A 25 mm ball screw turns inside a hollow steel rod with a 26 mm bore. Design the piece that keeps the screw's free end from touching the rod. It sits on a 12 mm journal between the screw's 25 mm shoulder, our datum, and a circlip 15 mm further out. The circlip is 18.5 mm across.

The screw turns at up to 3,000 rpm while the rod slides past at 500 mm/s. That motion pushes 265 cm³ of air a second past the piece, and it must get through. There is some grease, no steady side load, and a temperature range of 0 to 50 °C. Quantity is 1,000 a year.

Acetal slides on both steel surfaces with little grease and does not mark the rod. At 1,000 a year a simple ring is turned from rod stock, without a mould.

The outside is 25.7 mm, so it touches after 0.15 mm, while the screw itself is 0.5 mm from the bore. From 20 to 50 °C the ring grows about 0.085 mm in diameter, well inside its 0.3 mm of play. The bore is 12.1 mm and the length 14.8 mm, so it stays free on the journal.

Four 3 mm holes on a 19 mm circle give 28 mm² for the air, which passes at about 9 m/s. The shoulder would cover these holes and the circlip would cover part of them. A hub at each end, 15.5 mm across and 1 mm high, keeps both away.

The part in FreeCAD (millimetres):

```python
"""Tip support."""

import math
import FreeCAD as App
import Part
from FreeCAD import Vector

EDGE = 0.5  # lead-in chamfer
TIP_D = 12
SUPPORT_L = 15
SUPPORT_D = 25.7
SUPPORT_BORE, SUPPORT_W, AIR_HOLE_D, AIR_PCD = TIP_D + 0.1, SUPPORT_L - 0.2, 3, 19
SUPPORT_HUB_D, SUPPORT_HUB_L = 15.5, 1  # a hub at each end keeps the air holes off the screw's shoulder and the circlip
SUPPORT_FRONT = [(SUPPORT_HUB_D, 0), (SUPPORT_HUB_D, SUPPORT_HUB_L), (SUPPORT_D, SUPPORT_HUB_L, EDGE)]
SUPPORT_REAR = [(SUPPORT_D, SUPPORT_W - SUPPORT_HUB_L, EDGE), (SUPPORT_HUB_D, SUPPORT_W - SUPPORT_HUB_L), (SUPPORT_HUB_D, SUPPORT_W)]


def chamfered(outline):
    """The outline with each chamfer written out as its two corners."""
    out = []
    for k, (d, z, *size) in enumerate(outline):
        for other in (outline[k - 1], outline[(k + 1) % len(outline)]) if size else ():
            run = math.hypot((other[0] - d) / 2, other[1] - z)
            out.append((d + (other[0] - d) * size[0] / run, z + (other[1] - z) * size[0] / run))
        if not size and (not out or out[-1] != (d, z)):
            out.append((d, z))
    return out


def section(outline):
    """Half section of a turned outline, to revolve about Z."""
    points = [Vector(d / 2, 0, z) for d, z in chamfered(outline)]
    return Part.Face(Part.makePolygon(points + points[:1]))


profile = section([(SUPPORT_BORE, 0, EDGE), *SUPPORT_FRONT, *SUPPORT_REAR, (SUPPORT_BORE, SUPPORT_W, EDGE)])
part = profile.revolve(Vector(0, 0, 0), Vector(0, 0, 1), 360)
for k in range(4):
    hole = Part.makeCylinder(AIR_HOLE_D / 2, SUPPORT_W, Vector(AIR_PCD / 2, 0, 0))
    part = part.cut(hole.rotated(Vector(0, 0, 0), Vector(0, 0, 1), 90 * k))

result = part
Part.show(result)
```
